A filament spool of 1.15 kg turns on this part, which itself must stand still, because a power spring wound round it draws slack strand back with up to 70 N·mm. From the spool's middle, two upright sheet cradles 1.5 mm thick have their inner faces at ±38.5 mm, each with a slot 6.3 mm wide, open at the top and ending 4 mm below the spool's axis; plastic hubs with 8.3 mm bores run from 31.2 to 38.2 mm on either side, and the 10 mm wide spring is centred 25.5 mm to the right, needs an 8 mm arbor and has an inner end bent 0.8 mm inward as a hook. The user lifts spool and axle out together, from a dry bay, and four bays in each of 600 machines make 2,400 a year.

Hubs and spring both call for a plain 8 mm rod, so the axle is turned from stainless 303 bar, 90 mm long. It cuts easily, and needs no coating that the hubs would wear off.

Each end has two milled flats, 6 mm apart. They drop into the open 6.3 mm slots without tools, and hold the axle against the spring's 70 N·mm. The flats begin 38.2 mm from the middle. The full diameter left there forms shoulders 0.3 mm inside each cradle, which keep the axle from sliding out sideways.

The spring's hook catches in a slot 3 mm wide and 1.2 mm deep, deeper than the hook's 0.8 mm. The slot's straight sides are 10 mm long, as wide as the strip, so the whole hook bears; its pull is 70 / 4 = 17.5 N.

Bending hardly matters, since the hubs run right beside the cradles.

The model, in FreeCAD:

```python
"""Spool axle, with its origin in the spool's middle; +z points to the right and +y up."""

import FreeCAD as App
import Part
from FreeCAD import Vector

SPOOL_W = 68
AXLE_D = 8
AXLE_L = 90
AXLE_FLATS = 6
HUB_X = SPOOL_W / 2 + 0.2
HUB_COLLAR = 4
REWIND_X = 25.5
REWIND_W = 10
AXLE_SLOT = (3, 1.2)

SIDES = (-1, 1)


def make_dowel(d, length):
    rod = Part.makeCylinder(d / 2, length)
    rims = [e for e in rod.Edges if isinstance(e.Curve, Part.Circle)]
    return rod.makeChamfer(0.3, rims)


def make_groove(width, depth, x, z0, z1):
    """A groove with round ends along z, cut into the +x side at x."""
    r = width / 2
    over = 1  # clear of the surface
    top = x + over
    a, b = Vector(top, -r, z0), Vector(top, -r, z1)
    c, d = Vector(top, r, z1), Vector(top, r, z0)
    wire = Part.Wire([
        Part.LineSegment(a, b).toShape(),
        Part.Arc(b, Vector(top, 0, z1 + r), c).toShape(),
        Part.LineSegment(c, d).toShape(),
        Part.Arc(d, Vector(top, 0, z0 - r), a).toShape(),
    ])
    return Part.Face(wire).extrude(Vector(-depth - over, 0, 0))


shoulder = HUB_X + HUB_COLLAR
axle = make_dowel(AXLE_D, AXLE_L).translated(Vector(0, 0, -AXLE_L / 2))

flat_w = AXLE_D - AXLE_FLATS / 2
flat_l = AXLE_L - shoulder
for s in SIDES:
    for k in SIDES:
        corner = Vector(
            min(s * AXLE_FLATS / 2, s * AXLE_D),
            -AXLE_D / 2,
            min(k * shoulder, k * AXLE_L),
        )
        axle = axle.cut(Part.makeBox(flat_w, AXLE_D, flat_l, corner))

# for the spring's hook
width, depth = AXLE_SLOT
axle = axle.cut(make_groove(width, depth, AXLE_D / 2, REWIND_X - REWIND_W / 2, REWIND_X + REWIND_W / 2))

result = axle
Part.show(result)
```
